A robot charges by pressing a live bar against its dock. I need that bar: 70 A at 29 V, with the dock's flat contact pushing up to 100 N on its outer face, several times a day, for years.

It lies on a plastic seat 170 mm long. From the seat's middle rises a locating boss, 66.4 × 17.4 mm with round ends, 14.9 mm high, with a root radius of 1.5 mm. The dock must touch the bar and not the boss. A second bar lies parallel, 47 mm away centre to centre, and at least 10 mm must stay open between them.

Two brass bushes, 10 mm across, meet the bar's back 60 mm to either side of the boss's centre, and the current arrives through one of them. Their M6 screws reach up to 7.6 mm past the seat. No screw may show in front. Two per robot, 240 a year.

Free-cutting brass C360 conducts well enough, resists corrosion and mills quickly. The bar is 174 × 32 × 15.88 mm. Beside the slot 14 × 15.88 = 222 mm² remains, so 70 A is only 0.3 A/mm². The thickness comes from the boss and the threads: the face stands 1 mm above the boss, and the blind holes stay closed in front.

The slot, 67 × 18 mm, leaves 0.3 mm round the boss. A 1.5 mm chamfer at its back leads the boss in and clears the root radius, so the bar lies flat. At 32 mm wide, 15 mm stays open to the next bar.

The two M6 threads are 11 mm deep, and their drill points end about 1.4 mm below the contact face. The bushes clamp directly on the bar's back, so no plastic lies in the current's path. Tumbling takes off the burrs.

The model, in build123d:

```python
"""Electrode."""

from build123d import *

FLANGE = 3
CORNER = FLANGE / 2
ELECTRODE = (174, 32, 15.88)
ELECTRODE_SLOT = (67, 18)
ELECTRODE_SCREWS = 120
ELECTRODE_R = 6
ELECTRODE_TAP = 11


def both(points):
    """The points and their mirror images across x = 0."""
    return [(side * p[0], *p[1:]) for p in points for side in ((1, -1) if p[0] else (1,))]


def turned(profile):
    """A solid of revolution about z, from its (radius, height) corners."""
    with BuildPart() as part:
        with BuildSketch(Plane.XZ):
            Polygon(*profile, align=None)
        revolve(axis=Axis.Z)
    return part.part


with BuildPart() as bar:
    with BuildSketch():
        RectangleRounded(*ELECTRODE[:2], ELECTRODE_R)
        SlotOverall(*ELECTRODE_SLOT, mode=Mode.SUBTRACT)
    extrude(amount=ELECTRODE[2])
    chamfer(bar.faces().sort_by(Axis.Z)[0].inner_wires()[0].edges(), CORNER)  # leads the holder's boss in, and clears its root
    with Locations(*both([(ELECTRODE_SCREWS / 2, 0)])):
        add(turned([(0, 0), (3, 0), (3, ELECTRODE_TAP), (2.5, ELECTRODE_TAP), (2.5, ELECTRODE_TAP + 2), (0, ELECTRODE_TAP + 3.5)]), mode=Mode.SUBTRACT)  # M6

result = bar.part
```
